Please design the insulating barrel of a 36 kV fuse link. It holds hot sand and a core 46.4 mm across its winding, which needs at least 9 mm of sand all round. The wall may sit at 150 °C for years and sees a short pressure and heat pulse when the fuse works.

Take each end face as datum; the two are 534 mm apart and each carries a metal cap. The cap's skirt has an 82 mm bore and wants a 0.8 mm cement bed. Its edge is rolled inward at 60° to the axis: the inner face leaves the skirt's bore 12.6 mm from the datum and ends at 77.8 mm diameter. The lip's outer side ends 15.2 mm from the datum, and sealant must cover it.

Keep 450 mm of clean surface between the caps, 88 mm outside diameter and 2.7 kg. We need 20,000 a year.

Years at 150 °C and an arc's heat point to glazed porcelain. One plain section can be extruded, so the barrel is 82 mm outside and 66 mm inside. That leaves 9.8 mm of sand round the winding and weighs about 2.4 kg.

Firing leaves diameter and length uncertain, so everything that mates is made afterwards. The tube is sawn to 534 mm and the seats are ground to 80.4 mm, which gives the 0.8 mm bed and lies 0.8 mm under the nominal surface, so it cleans up.

Behind each seat a groove goes down to 77 mm, just clear of the lip's edge, and leaves 5.5 mm of wall. Its flank has the lip's 60° slope, so the metal lies flat on it. The flank's edge is rounded to 0.8 mm, because a sharp edge in porcelain chips under the roll, and the corners of the groove's floor have the same radius. The groove ends 17.5 mm from the end face, which gives the sealant room beyond the lip. Between the grooves 499 mm of glaze remain.

The part in CadQuery (millimetres):

```python
"""Tube. Glazed porcelain barrel. Each end has a ground seat, and a groove whose rounded flank lies against the cap's lip.

The solid's z = 0 is at mid-length. bead_z, lip_z, flank and end count from the cap's shoulder, which lies cap_t beyond the tube's end face.
"""

from math import radians, tan
import cadquery as cq

body_l = 537
skirt_d = 85
skirt_l = 15
cap_t = 1.5
lip_angle = 60
tube_d, tube_l = 82, body_l - 2 * cap_t
tube_bore, tube_chamfer = 66, 0.8
cement_t = 0.8  # the bed between skirt and seat
groove_d, groove_r = 77, 0.8
bead_z = -19
seat_d = skirt_d - 2 * (cap_t + cement_t)
lip_z = cap_t * tan(radians(lip_angle / 2)) - skirt_l
flank = [(d / 2, lip_z - (skirt_d / 2 - cap_t - d / 2) / tan(radians(lip_angle))) for d in (groove_d, seat_d)]

end = [(tube_d / 2, bead_z), (groove_d / 2, bead_z), *flank, (seat_d / 2, -cap_t), (tube_bore / 2, -cap_t)]
upper = [(r, body_l / 2 + z) for r, z in end]
lower = [(r, -z) for r, z in reversed(upper)]

tube = (
    cq.Workplane("XZ")
    .polyline(upper + lower)
    .close()
    .revolve(360, (0, 0), (0, 1))
    .faces("<Z or >Z")
    .edges(cq.selectors.RadiusNthSelector(-1))
    .chamfer(tube_chamfer)
)
tube = (
    tube.edges("%CIRCLE")
    .filter(
        lambda e: groove_d - 1 < 2 * e.radius() < seat_d + 1
        and abs(e.Center().z) < tube_l / 2 - 2 * tube_chamfer
    )
    .fillet(groove_r)
)

result = tube
```
